- Purpose: the end seat of the spring in a toy's slipping clutch. The spring holds a sliding gear on ramped ridges; when the drive is blocked, the gear lifts and rides over them.
- Datum: the end face of a fixed boss, 4.3 mm across, on which this part bears. Distances run from there toward the gear.
- Pin: 2.0 mm, fixed, on the axis.
- Spring: 5.2 mm outside, 4.2 mm inside. It must be 7.9 mm long when the gear is seated, with the gear's back face at 8.8 mm.
- Gear hub: 4.0 mm across, its end at 4.9 mm when seated.
- The gear must be free to lift 0.5 mm. Beyond 0.9 mm it would rub on another wheel, which itself floats 0.2 mm each way.
- Force 3.2 to 3.8 N; up to 220 rpm against the boss, greased.
- 100,000 a year.

Three distances settle this part. The gear's back is at 8.8 mm and the spring needs 7.9 mm, so the flange is 0.9 mm thick. It is 5.8 mm across, which seats the whole coil with 0.3 mm to spare all round.

The gear may lift 0.5 mm but not 0.9 mm. A sleeve on the flange runs 3.2 mm toward the gear's hub and ends 0.8 mm short of it. The gear clears its ridges and then meets the sleeve, 0.1 mm short of the other wheel's middle place. If that wheel has floated fully toward it, a gear lifted that far can still touch it lightly.

The sleeve is 3.9 mm across at its tip and 4.0 mm at the flange, so it also centres the spring with at least 0.1 mm a side. Its wall is about 0.9 mm.

The flange rubs on a plastic boss under constant load, so the material is acetal, which slides well with a little grease. The bore is 2.15 mm, free on the pin, with eased ends. At this size and number, moulding beats turning.

The part in CadQuery (millimetres):

```python
"""Clutch cap. It seats the spring, runs against the fixed boss, and ends the sliding gear's lift.
The boss's end face is at z = 7.5, and the gear lies toward lower z."""

import cadquery as cq

PIN_D = 2
CLUTCH_CAP = (3.4, 6.6, 7.5)
GEAR_HUB = 3.9
CLUTCH_SPRING = 5.2

end, seat, back = CLUTCH_CAP
cap = (
    cq.Workplane("XZ")
    .polyline([
        (0, end),
        (GEAR_HUB / 2, end),
        (GEAR_HUB / 2 + 0.05, seat),
        (CLUTCH_SPRING / 2 + 0.3, seat),
        (CLUTCH_SPRING / 2 + 0.3, back),
        (0, back),
    ])
    .close()
    .revolve(360, (0, 0, 0), (0, 1, 0))
    .faces(">Z")
    .workplane()
    .hole(PIN_D + 0.15)
    # a lead-in at each end of the bore
    .edges(cq.selectors.RadiusNthSelector(0))
    .chamfer(0.2)
)

result = cap
```
